A robot hand's palm needs a soft, grippy skin that customers can take off for service. Datum: centre of the wrist's underside; x toward the little finger, y out of the palm, z up.

- It covers a rigid half shell, in outline about 60 mm wide and 20 mm deep at z 31, and 73 mm wide and 12.5 mm deep at z 90. At the thumb's side the shell is cut away from x -14 outward below z 43.5, and wherever it would come within 19.9 mm of the thumb's centre.
- Along its sides and foot, the shell's edge has a 0.65 mm gap to the back shell (seam at y 0) and the wrist (top at z 18).
- Beside the thumb, the back shell's edge has a groove 0.9 mm wide and 2.6 mm deep, from z 22 to 48.
- The shell has three open wells, 4.2 mm across at their floor and widening 1 degree a side, at x/z 0.5/85, 2/49 and 19.5/43.
- The thumb's root is a ball of 19.5 mm radius about (-22.5, 22.8, 38.3). The thumb swings 90 degrees, from the side to facing the palm, and bends back by up to 11 degrees. At its back, its silicone sleeve stands out past the ball, from about 3.4 mm up the thumb from the ball's centre. The ball is this sleeve's foot, and its hem lies 4.3 mm down the thumb from the centre.
- 500 a year, used indoors.

The skin must grip, stretch off past the thumb and stay put without glue, so I press it in silicone, 0.9 mm thick.

The edge is held by squeeze. A 0.8 mm lip runs round the shell's edge and is clamped in the 0.65 mm gap. Beside the thumb the shell is cut away up to z 43.5, so nothing clamps the lip there, and the moving root could drag it. A tongue 1.15 mm wide and 2.2 mm high presses into the 0.9 mm groove and holds it alone. The weak spot is the foot below: from the tongue to x -14, some 20 mm of lip only rests on the wrist. Three tapered studs, 0.6 mm larger than their wells, hold the middle of the palm down.

Round the thumb the glove swells into a part ball with 19.8 mm inside radius, which leaves 0.3 mm round the root. Its mouth faces the middle of the thumb's swing, so a straight thumb clears it at both ends. Bent back its full 11 degrees there, the thumb doesn't: the underside of its sleeve runs nearly 2 mm into the mouth's rim, and toward the pad the sleeve's hem lifts about 2.6 mm above the rim and leaves a gap. A lower rim would only widen the gap, so the glove's mouth stays where it is, and I have asked the sleeve's designer for two changes before either is moulded. The underside rises by 2.5 mm, which takes it about 0.5 mm clear of the rim, and the hem reaches up to 3 mm lower toward the pad, which keeps it about 0.5 mm below the rim. The glove is drawn for that sleeve; with the present one, the rubbing and the gap remain. Soft folds run round the bulge, with 1 mm of wall in their valleys and 1.8 mm at their crests.

Dots standing about 0.5 mm proud, and two ribs on the thumb's side, add grip.

The part in CadQuery (millimetres):

```python
"""Glove."""

import math
import cadquery as cq

COLLAR_H = 18
BACK_ROWS = [(16, -20.6, 21.6, 21.2, 2.1), (19, -24.6, 24.4, 21.2, 2.2), (24, -28.8, 27.4, 21.2, 2.5), (31, -31.4, 30.2, 21.3, 2.7), (42, -33.6, 33.2, 21.6, 2.9),
             (58, -35.5, 35.9, 21.3, 3.1), (75, -36.5, 37.5, 20.2, 3), (90, -36.8, 38.2, 18.8, 2.8), (105, -36.8, 38.2, 18, 2.8), (120, -36.4, 37.8, 16.8, 2.8)]
PALM_DEPTHS = [(21.2, 2.1), (21.2, 2.3), (21, 3), (20.4, 3.8), (17.6, 4.2), (14.9, 5.8), (14.4, 6.4), (13.4, 6), (13, 5.6), (13, 5.6)]
PALM_ROWS = [(*row[:3], *depth) for row, depth in zip(BACK_ROWS, PALM_DEPTHS)]
HALF_LAP = 0.6  # each half body runs this far past the seam at y = 0
GLOVE_WALL = 0.9
SHELL_WALL = 1.2
EDGE_DRAFT = 0.015  # rise for each millimetre along the pull, on the ends of moulded walls
PALM_TOP = [(-42, 89), (-8.3, 94.5), (20, 91.5), (44, 86)]
PALM_CHEEK_Y, PALM_CHEEK_Z = 3.4, 99.5
GRIP_RIBS_Z = (80.3, 85.2)
PALM_SCREWS, PALM_SEAT_Y, WELL_D, STUD_L = [(0.5, 85), (2, 49), (19.5, 43)], 0, 4.2, 4.5
LIP_T = 0.8
STUD_SQUEEZE = 0.6
TONGUE_Z, TONGUE_H, TONGUE_SUNK, GROOVE_W, TONGUE_SQUEEZE = (22, 48), 2.2, 1.5, 0.9, 0.25  # beside the thumb the lip has a tongue in the back shell's edge
DOT_R = 0.9
DOT_SUNK = 0.45
THUMB_ROOT = (-22.5, 22.8, 38.3)
BULGE_R, BULGE_ROOM_R, BULGE_FOLDS, BULGE_MOUTH, BULGE_SUNK = 21.6, 19.8, (-46, -24, -1), (-0.2, 0.44, 0.88), 0.5
FOLD_DEPTH = 0.8


def evenly(rows, count):
    """Rows at even steps, on curves that pass through the given ones and never overshoot them."""
    steps = [math.hypot(b[0] - a[0], max(abs(v - u) for u, v in zip(a[1:4], b[1:4]))) for a, b in zip(rows, rows[1:])]
    rates = [[(v - u) / h for u, v in zip(a, b)] for a, b, h in zip(rows, rows[1:], steps)]
    slopes = [rates[0], *([2 * p * q / (p + q) if p * q > 0 else 0 for p, q in zip(a, b)] for a, b in zip(rates, rates[1:])), rates[-1]]
    out = []
    for i in range(count):
        s, k = i * sum(steps) / (count - 1), 0
        while k < len(steps) - 1 and s > steps[k]:
            s, k = s - steps[k], k + 1
        t, h = s / steps[k], steps[k]
        out.append([(1 + 2 * t) * (1 - t) ** 2 * a + t * (1 - t) ** 2 * h * p + t * t * (3 - 2 * t) * b + t * t * (t - 1) * h * q for a, b, p, q in zip(rows[k], rows[k + 1], slopes[k], slopes[k + 1])])
    return out


def row_at(rows, z):
    fine = evenly(rows, 200)
    return min(fine, key=lambda row: abs(row[0] - z))


def thinned(rows, wall, inward):
    """Rows of the room inside a wall; inward says which way each of the three sizes moves."""
    near = [(rows[max(k - 1, 0)], rows[min(k + 1, len(rows) - 1)]) for k in range(len(rows))]
    return [(row[0], *(row[i] + way * wall * math.hypot(1, (b[i] - a[i]) / (b[0] - a[0])) for i, way in enumerate(inward, 1)), row[4]) for row, (a, b) in zip(rows, near)]


def arch_points(z, x0, x1, foot, crown, n, draft=0):
    """From (x1, foot) over the crown to (x0, foot); both ends lean in by the draft."""
    middle, half, high = (x0 + x1) / 2, (x1 - x0) / 2, crown - foot
    lean, points = math.tan(math.radians(draft)) * high, []
    for k in range(401):
        t = k * math.pi / 400
        rise = abs(math.sin(t)) ** (2 / n) if 0 < k < 400 else 0
        x = middle + (half - lean * rise) * math.copysign(abs(math.cos(t)) ** (2 / n), math.cos(t))
        points.append(cq.Vector(x, foot + high * rise, z))
    return points


def gaps(points):
    """The distance from each point to the next."""
    return [(b - a).Length for a, b in zip(points, points[1:])]


def part_way(points, share):
    """The place a share of the way along a line through points."""
    steps = gaps(points)
    s, k = share * sum(steps), 0
    while k < len(steps) - 1 and s > steps[k]:
        s, k = s - steps[k], k + 1
    return points[k] + (points[k + 1] - points[k]) * (s / steps[k])


def arch(z, x0, x1, foot, crown, n, draft=0, steps=8):
    fine = arch_points(z, x0, x1, foot, crown, n, draft)
    points = [fine[0], *(part_way(fine, k / steps) for k in range(1, steps)), fine[-1]]
    lean = math.tan(math.radians(draft))
    ways = [cq.Vector(-lean, way, 0).normalized() * (sum(gaps(fine)) / steps) for way in (1, -1)]
    return cq.Edge.makeSpline(points, tangents=ways, parameters=list(range(steps + 1)), scale=False)


def palm_body(wall=0.0):
    """A solid through rows (z, x from, x to, depth, fullness), less a wall, with 1.5 degrees of draft."""
    foot = -HALF_LAP
    rows = evenly(thinned(PALM_ROWS, wall, (1, -1, -1)), 20)
    wires = [
        cq.Wire.assembleEdges([
            arch(z, x0, x1, foot, depth, n, 1.5, 20),
            cq.Edge.makeLine(cq.Vector(x0, foot, z), cq.Vector(x1, foot, z)),
        ])
        for z, x0, x1, depth, n in rows
    ]
    return cq.Workplane(obj=cq.Solid.makeLoft(wires))


def drafted(depth, z0, z1, seam=0):
    """The side outline of a moulding's length: both ends lean in from the seam."""
    lean = abs(depth) * EDGE_DRAFT
    return [(seam, z0), (depth, z0 + lean), (depth, z1 - lean), (seam, z1)]


def tongue(width):
    """A strip that follows the seam beside the thumb."""
    rows = [row for row in evenly(thinned(BACK_ROWS, TONGUE_SUNK, (1, -1, -1)), 40) if TONGUE_Z[0] < row[0] < TONGUE_Z[1]]
    line = cq.Edge.makeSpline([cq.Vector(x0, z, 0) for z, x0, *_ in rows])

    def beside(t, ahead, aside):
        at, way = line.positionAt(t), line.tangentAt(t)
        return (at.x + way.x * ahead - way.y * aside, at.y + way.y * ahead + way.x * aside)

    left, right = [[beside(k / 8, 0, side * width / 2) for k in range(9)] for side in (1, -1)]
    return (
        cq.Workplane("XZ", origin=(0, -TONGUE_H, 0))
        .spline(left)
        .threePointArc(beside(1, width / 2, 0), right[-1])
        .spline(right[::-1])
        .threePointArc(beside(0, -width / 2, 0), left[0])
        .close()
        .extrude(-(TONGUE_H + LIP_T / 2))
    )


def over_palm(short=0):
    """All that lies above the palm's top edge and before its side cheeks."""
    points = [(x, z - short) for x, z in PALM_TOP]
    under_curve = (
        cq.Workplane("XZ", origin=(0, -5, 0))
        .spline(points)
        .lineTo(points[-1][0], 0)
        .lineTo(points[0][0], 0)
        .close()
        .val()
    )
    below = cq.Solid.extrudeLinear(cq.Face.makeFromWires(under_curve), cq.Vector(0, 40, -40 * EDGE_DRAFT))
    return cq.Workplane("XY", origin=(-41, PALM_CHEEK_Y - short, 80)).box(82, 30, 50, centered=False).cut(below)


def palm_blank(wall, short=0):
    """The palm less a wall, with all its edges drawn back by short."""
    length = (
        cq.Workplane("YZ", origin=(-45, 0, 0))
        .polyline(drafted(30, COLLAR_H + short, PALM_CHEEK_Z - short, short))
        .close()
        .extrude(90)
    )
    return palm_body(wall).intersect(length).cut(over_palm(short))


def folded_ball(r, folds, at, pole):
    """A ball with soft folds round its pole."""
    on = lambda radius, degrees: (radius * math.cos(math.radians(degrees)), radius * math.sin(math.radians(degrees)))
    stops = [-90, *folds, 90]
    half = cq.Workplane("XZ").moveTo(*on(r - FOLD_DEPTH, -90))
    for a, b in zip(stops, stops[1:]):
        half = half.threePointArc(on(r - FOLD_DEPTH * (a == -90 or b == 90), (a + b) / 2), on(r - FOLD_DEPTH, b))
    folded = half.close().revolve(360, (0, 0, 0), (0, 1, 0))
    return cq.Workplane(obj=folded.val().moved(cq.Location(cq.Plane(at, normal=pole))))


def on_palm(z, share, sunk):
    """A point under the glove's surface, a share of the way round from the little finger's side."""
    z, x0, x1, depth, n = row_at(PALM_ROWS, z)
    return part_way(arch_points(z, x0 + sunk, x1 - sunk, -HALF_LAP, depth - sunk, n, 1.5), share)


def on_palm_front(x, z):
    z, x0, x1, depth, n = row_at(PALM_ROWS, z)
    return min(arch_points(z, x0, x1, -HALF_LAP, depth, n, 1.5), key=lambda p: abs(p.x - x)).y


def bulge_mouth():
    """All that lies beyond the opening in which the thumb turns."""
    way = cq.Vector(*BULGE_MOUTH).normalized()
    return cq.Workplane(cq.Plane(cq.Vector(*THUMB_ROOT) - way * BULGE_SUNK, normal=way)).circle(30).extrude(40)


def stud(x, z, top):
    """A moulded stud that ends at y = top, with 1 degree of draft from the seat."""
    radius = lambda y: (WELL_D + STUD_SQUEEZE) / 2 + (y - PALM_SEAT_Y) * math.tan(math.radians(1))
    return cq.Solid.makeCone(radius(top - STUD_L), radius(top), STUD_L, cq.Vector(x, top - STUD_L, z), cq.Vector(0, 1, 0))


part = palm_blank(0)
part = part.union(folded_ball(BULGE_R, BULGE_FOLDS, THUMB_ROOT, BULGE_MOUTH).cut(bulge_mouth()))

dots = [on_palm(z, share, DOT_SUNK + 0.2) for share in (0.055, 0.12, 0.185) for z in range(34, 82, 5)]
dots += [on_palm(z, 0.27 + k * 0.07, DOT_SUNK + 0.2) for k in range(8) for z in (68, 73, 78)]
part = part.union(cq.Workplane("XY").pushPoints(dots).sphere(DOT_R + 0.3, direct=cq.Vector(0.3, 0.2, 1), combine=False))

ribs = (
    cq.Workplane("YZ", origin=(-40, 0, 0))
    .pushPoints([((4.2 + 20) / 2, z) for z in GRIP_RIBS_Z])
    .slot2D(20 - 4.2 + 2 * 1.2, 2 * 1.2)
    .extrude(14)
)
part = part.union(palm_body(-0.6).intersect(ribs))

part = part.cut(palm_blank(GLOVE_WALL, LIP_T))
part = part.cut(palm_body(GLOVE_WALL + SHELL_WALL + 0.1))
part = part.union(tongue(GROOVE_W + TONGUE_SQUEEZE))
for x, z in PALM_SCREWS:  # studs that press into the shell's screw wells, and taper with them
    part = part.union(cq.Workplane(obj=stud(x, z, on_palm_front(x, z) - 0.4)))
part = part.cut(cq.Workplane(cq.Plane(THUMB_ROOT, normal=BULGE_MOUTH)).sphere(BULGE_ROOM_R))

result = part
```
